In a robot's vertical air cylinder this rod links the piston to the wrist block below. Take the block's top as datum. The block has an M8 thread 13 mm deep, with room for a jam nut above it. The piston's underside must stand at 552 mm; the piston is 20 mm thick with a 6.1 mm hole, and an M6 lock nut, up to 8 mm high, holds it. The rod runs in a bush, seal and wiper made for 9.525 mm. With the arm up, the wiper's lip is at 31.5 mm. On assembly the rod's lower end goes through these seals first. It moves 450 mm at 1.5 m/s, pushes with up to 304 N and pulls with 261 N. Two per robot make 400 a year.

Bush and seals settle the diameter, so I saw the rod from ground C45 bar and hard chrome the length that runs in them. As a column of 552 mm it buckles at π² x 205,000 x 404 / 552² = 2.7 kN, nine times the push.

The lower end is 8 mm across, with M8 from 12 mm below the datum to 8 mm above it, where the jam nut sits. This end must pass the seal without cutting it, so it stays thinner than the lips, and a cone from 18 to 21 mm leads them onto the chrome. The chrome starts 10.5 mm below the lowest place on the rod that the wiper reaches, so the lip never meets the cone. A 3 mm cross hole at 13 mm takes a tommy bar, and spares the running surface from pliers.

At 552 mm a shoulder carries the piston. The M6 stud above it is 29 mm long: 20 for the piston, up to 8 for the nut and 1 over.

The model, in OpenSCAD:

```openscad
// Piston rod. From the wrist block's top: M8 with a jam nut below, M6 above. Thread and tommy hole are smaller than the seal's lips, and a cone leads these onto the chrome.

$fn = 96;

eps = 0.1;
PISTON_Z = 1010;
PISTON_ROD_D = 9.525;
ROD_THREADS = [12, 29];
ROD_NECK = 18;
WRIST_Z = 408;
WRIST_H = 50;

low = ROD_THREADS[0];
high = ROD_THREADS[1];
r = PISTON_ROD_D / 2;
length = PISTON_Z - WRIST_Z - WRIST_H;

// A drilled hole along +x, open at both ends.
module plain(at, d, depth) {
    translate(at)
        rotate([0, 90, 0])
            translate([0, 0, -eps])
                cylinder(d = d, h = depth + 2 * eps);
}

difference() {
    rotate_extrude()
        polygon([
            [0, -low], [3.2, -low], [4, 0.8 - low], [4, ROD_NECK],
            [r, ROD_NECK + 3], [r, length - 0.2], [r - 0.2, length],
            [3, length], [3, length + high - 0.6], [2.4, length + high],
            [0, length + high]
        ]);
    plain([-4, 0, ROD_NECK - 5], 3, 8);
}
```
